Front housing of an air nutrunner spindle. Datum: its front face; sizes in mm.

- Bronze bush, 0 to 20: pilot 31.97, then M31 × 1 left-hand.
- A 29.5 collar slides inside, from 20 to 54.
- Mounting plate, 83 to 95: bore 37. A locknut M36 × 1 bears on its front.
- Reaction bracket, 95 to 107: window 38 × 44.6. It takes 65 N m.
- Output shaft: needle bearing 25 × 32 × 16 from 85, ball bearing 25 × 47 × 12 from 110, and a circlip from 108.8 to 110, 32.9 across its lugs.
- Gear case: M52 × 1 left-hand and a 52.47 pilot; its end clamps the ball bearing at 122.
- Side load: 2.2 kN at the bush, 10 from the front.
- Room: 37 across ahead of the plate, as the housing goes in from behind through its bore; 63 behind it, between the heads of the bracket's screws.
- Oil mist and knocks. 100 a year.

Everything lies on one axis, so this is a turned part. Both bearing seats, the rear pilot and its thread are cut in one chucking, which keeps shaft and gears in line.

The sliding collar asks for a 30 mm bore down to 60 mm. Outside, 34 mm keeps the nose slim and lets the locknut pass. That leaves a 2 mm wall. At the end of this bore the side load gives 2.2 kN × 50 mm = 110 N m, or 72 MPa. Round the bush's pilot the wall is only 1 mm. 42CrMo4 as sold is strong enough without heat treatment, so the seats stay true.

A 36.98 mm pilot centres the housing in the plate. Behind it, two flats 37.8 mm apart enter the bracket's window and take the torque. The 58 mm body forms the shoulder that the locknut pulls against the bracket, and holds the ball bearing and the gear case's thread.

The model, in build123d:

```python
"""Nose housing. Its front face is z = 0.

SLIDE_END, PLATE_REAR and names that end in _AT count from the tip of the square drive, 84 mm ahead of that face.
"""

import math
from build123d import *

GAS8, GAS4, GAS2 = 9.73, 13.16, 20.96  # 1/8, 1/4 and 1/2 inch pipe threads, ISO 7-1; this part has none
PITCH = {3: 0.5, 4: 0.7, 5: 0.8, 6: 1, 8: 1.25, 10: 1.5, 16: 1, 20: 1, 26: 1, 31: 1, 36: 1, 42: 1, 48: 1, 52: 1,
         GAS8: 0.907, GAS4: 1.337, GAS2: 1.814}
PIPE_CORE = {GAS4: 11.8, GAS2: 19}  # their tap drills
EDGE = 0.5  # lead-in chamfer
RELIEF = 2
PILOT_L = 3
BUSH_M = 31
NUT_M = 36
CASE_M = 52


def core(d):
    """The tap drill of a thread."""
    return PIPE_CORE.get(d, round(d - PITCH[d] + 0.01, 1))


def under(d):
    """The relief at the end of an outside thread."""
    return round(d - 1.6 * PITCH[d], 1)


def over(d):
    """The relief at the end of an inside thread."""
    return d + 0.4


def contour(rows, side):
    points, z = [], 0
    for d, to, front, rear in ((*row, 0, 0)[:4] for row in rows):
        d0, d1 = d if isinstance(d, tuple) else (d, d)
        for point in ((d0 + 2 * side * front, z), (d0, z + front), (d1, to - rear), (d1 + 2 * side * rear, to)):
            if not points or math.dist(point, points[-1]) > 1e-6:
                points.append(point)
        z = to
    return points


def shaft(*rows):
    """A stepped outside as (diameter, z) points. A row: diameter (two for a cone), where it ends, front chamfer, rear chamfer."""
    return contour(rows, -1)


def bore(*rows):
    """A stepped inside, from rows as for a shaft; diameter 0 is solid."""
    return contour(rows, 1)


def half_section(outside, inside=None):
    """The sketch that a turned piece is revolved from."""
    inside = inside or [(0, outside[0][1]), (0, outside[-1][1])]
    with BuildSketch(Plane.XZ) as section:
        Polygon(*[(d / 2, z) for d, z in outside + inside[::-1]], align=None)
    return section.sketch


PLATE_AT = 167
PLATE_T = 12
PLATE_BORE = 37
PLATE_REAR = PLATE_AT + PLATE_T
BRACKET_T = 12
SLIDE_END = 104
NOSE_AT, NOSE_D, NOSE_L, NOSE_BODY, NOSE_FLATS, NOSE_HUB = 84, 34, 137, 58, 37.8, 44
BUSH_D = 32
BUSH_HEAD = 8
BUSH_L = SLIDE_END - NOSE_AT
NUT_AT = 150
NEEDLE_AT, NEEDLE = 169, (25, 32, 16)  # HK 2516
BEARING_AT, BEARING = 194, (25, 47, 12)  # 6005
CASE_AT, CASE_PILOT = BEARING_AT + BEARING[2], CASE_M + 0.5
NOSE_THREAD = (NUT_AT - NOSE_AT + 1, PLATE_AT - NOSE_AT - 1.5)
NOSE_HUB_Z, NOSE_SHOULDER = PLATE_REAR - NOSE_AT + 0.5, PLATE_REAR + BRACKET_T - NOSE_AT
NOSE_SEAT, NOSE_SEAT_END = BEARING_AT - NOSE_AT, CASE_AT - NOSE_AT - 0.3
NOSE_OUT = shaft((NOSE_D, NOSE_THREAD[0], 0.3), (NUT_M, NOSE_THREAD[1], 1), (under(NUT_M), NOSE_THREAD[1] + RELIEF),
                 (PLATE_BORE - 0.02, NOSE_HUB_Z, EDGE), (NOSE_HUB, NOSE_SHOULDER, EDGE), (NOSE_BODY, NOSE_L, EDGE, 1))
NOSE_IN = bore((BUSH_D, BUSH_HEAD, 0.3), (BUSH_M, BUSH_L), (over(BUSH_M), BUSH_L + RELIEF), (core(BUSH_M), 60), (26.5, NEEDLE_AT - NOSE_AT),
               (NEEDLE[1] - 0.03, NOSE_SEAT - 5, 0, EDGE), (34, NOSE_SEAT - 0.5), (41, NOSE_SEAT), (BEARING[1], NOSE_SEAT_END, 0, EDGE),
               (over(CASE_M), NOSE_SEAT_END + RELIEF), (CASE_M, NOSE_L - PILOT_L), (CASE_PILOT, NOSE_L, 0, 0.3))

with BuildPart() as nose:
    revolve(half_section(NOSE_OUT, NOSE_IN), Axis.Z)
    with BuildSketch(Plane.XY.offset(NOSE_HUB_Z)):
        Circle(NOSE_BODY / 2)
        Rectangle(NOSE_BODY + 2, NOSE_FLATS, mode=Mode.SUBTRACT)
    extrude(amount=NOSE_SHOULDER - NOSE_HUB_Z, mode=Mode.SUBTRACT)  # the flats that take the reaction

result = nose.part
```
